The last joint of a robot arm turns this piece, which carries a force sensor and shields it. z = 0 is the mouth of the joint's Ø100 housing, with z into the arm.

- Bearing ring to bolt to: face at z = 5.5, Ø62, eight M4 threads on a 48 mm circle from 0°, and a slot for a Ø3 dowel at 22.5°. A Ø15.98 tube stands out of it to z = −2.5. The bearing's fixed outer ring, from Ø62.5 outward, also has its face at z = 5.5 and must not be touched.
- A rubber lip seal runs on Ø82, between z = 0.5 and 5.
- Sensor: Ø86 rim with its face at z = −18. Six M4 screws on a 74 mm circle, from 30°, reach 8 mm in.
- The tool flange hangs on the sensor alone and must not be touched. It is Ø91.2 above z = −56.3 and Ø100 below.
- An M8 × 0.5 socket enters at 180°, z = −37.
- Load: 107 N·m about any axis.
- Dust, wet cloths; 120 a year.

Everything here is round and on one axis, so it is turned from 6061 bar, then drilled and tapped.

An 8 mm plate bolts to the bearing ring. Under 107 N·m the worst M4 there pulls 4 × 107 / (8 × 0.048) = 1.1 kN, and the worst sensor screw about 1 kN. A Ø60 cavity behind the plate gives the screw heads room. The sensor sits in a recess of Ø86.04, 2 mm deep, which centres it, and its threads are 10 mm deep for the 8 mm reach.

Below that, a skirt of Ø100 with a 4 mm wall surrounds the sensor. The wall gives the M8 × 0.5 socket eight turns of thread. The skirt stops 0.4 mm above the tool flange's lip and clears its spigot by 0.4 mm all round, so the sensor feels every load.

The land for the lip seal is part of the same piece. Soft aluminium would wear under the rubber, so the land needs hard anodising.

CAD program (FreeCAD, mm):

```python
"""Tool body."""

import math
import FreeCAD as App
import Part
from FreeCAD import Vector

TOOL_DOWN = 154.3
EDGE = 0.5  # lead-in on every turned edge
SLIP = 0.04
SEAT = 0.02
SEAM = 0.5  # between two links that turn
PITCH = {3: 0.5, 4: 0.7, 5: 0.8, 6: 1, 8: 1.25, 10: 1.5, 12: 1.75}
CLEAR = {3: 3.4, 4: 4.5, 5: 5.5, 6: 6.6, 8: 9, 10: 11, 12: 13.5}
REGISTER = 2  # depth of the recess that centres the sensor

# The joint. z runs from the housing's mouth, on the output side, toward the lid.
d = 100
dowel = (3, 10)
seal_w = 5
bearing_d = 92
race_d = 62
out_pcd = 48
out_screw = (4, 16)
out_screws = 8
plate_t = 8
boss_bore = 16
r = d / 2
land_d = bearing_d - 2 * seal_w  # where the lip seal runs
z_bearing = seal_w + 0.5
z_plate = z_bearing - plate_t

WRIST_CROSS = 92
TOOL_Z = WRIST_CROSS - TOOL_DOWN
FLANGE_LIP = 6
TOOL_WALL = 4
TOOL_GAP = 0.4
SENSOR_Z = -18
SENSOR_D = 86
SENSOR_RIM = 8
SENSOR_PCD = 74
SENSOR_SCREW = (4, 16)
SENSOR_SCREWS = 6
TOOL_CAVITY = 60
TOOL_SOCKET_Z = -37
UP = Vector(0, 0, 1)
DOWN = Vector(0, 0, -1)


def circle_of(pcd, count, z, start=0):
    """The points of a bolt circle at that height."""
    angles = [math.radians(start + 360 * k / count) for k in range(count)]
    return [Vector(pcd / 2 * math.cos(a), pcd / 2 * math.sin(a), z) for a in angles]


def tap_drill(size):
    return round(size - PITCH[size] + 0.01, 1)


def drilled_depth(size, thread):
    return thread + 2 * PITCH[size]


def broken(outline, edge=EDGE):
    """A turned outline of (d, z), counter-clockwise, with its outer corners chamfered."""
    corners = [Vector(diameter / 2, 0, z) for diameter, z in outline]
    points = []
    for before, here, after in zip(corners[-1:] + corners[:-1], corners, corners[1:] + corners[:1]):
        a, b = here - before, after - here
        if b.cross(a).y > 0:
            cut = min(edge, 0.4 * a.Length, 0.4 * b.Length)
            points += [here - a * (cut / a.Length), here + b * (cut / b.Length)]
        else:
            points.append(here)
    return points


def output_face():
    """The land for the seal, the face on the bearing's inner ring and the pilot bore."""
    return [(land_d, -SEAM), (land_d, z_bearing - 0.5), (race_d - 3, z_bearing - 0.5),
            (race_d - 3, z_bearing), (boss_bore, z_bearing), (boss_bore, z_plate)]


def drill_output():
    """The screws and the dowel on the main bearing's inner ring."""
    holes = [Part.makeCylinder(CLEAR[out_screw[0]] / 2, plate_t, p, DOWN)
             for p in circle_of(out_pcd, out_screws, z_bearing)]
    # the dowel sits between the first two screws
    place = circle_of(out_pcd, 1, z_bearing, 180 / out_screws)[0]
    holes.append(Part.makeCylinder((dowel[0] - SEAT) / 2, plate_t, place, DOWN))
    return holes


def tapped(size, thread, place, direction):
    """A blind thread."""
    return [Part.makeCylinder(size / 2, thread, place, direction),
            Part.makeCylinder(tap_drill(size) / 2, drilled_depth(size, thread), place, direction)]


def tool_body_outline():
    bore, end = d - 2 * TOOL_WALL, TOOL_Z + FLANGE_LIP + TOOL_GAP
    return broken([(bore, end), (d, end), (d, -SEAM), *output_face(),
                   (TOOL_CAVITY, z_plate), (TOOL_CAVITY, SENSOR_Z),
                   (SENSOR_D + SLIP, SENSOR_Z), (SENSOR_D + SLIP, SENSOR_Z - REGISTER),
                   (bore, SENSOR_Z - REGISTER)])


def make_tool_body():
    points = tool_body_outline()
    section = Part.Face(Part.makePolygon(points + points[:1]))
    body = section.revolve(Vector(0, 0, 0), UP, 360)

    for hole in drill_output():
        body = body.cut(hole)
    for place in circle_of(SENSOR_PCD, SENSOR_SCREWS, SENSOR_Z, 30):
        for hole in tapped(SENSOR_SCREW[0], SENSOR_SCREW[1] - SENSOR_RIM + 2, place, UP):
            body = body.cut(hole)
    # M8 x 0.5, for the tool socket; starts 1 mm outside the round wall
    socket = Part.makeCylinder(8 / 2, TOOL_WALL + 2, Vector(-r - 1, 0, TOOL_SOCKET_Z), Vector(1, 0, 0))
    return body.cut(socket)


result = make_tool_body()
Part.show(result)
```
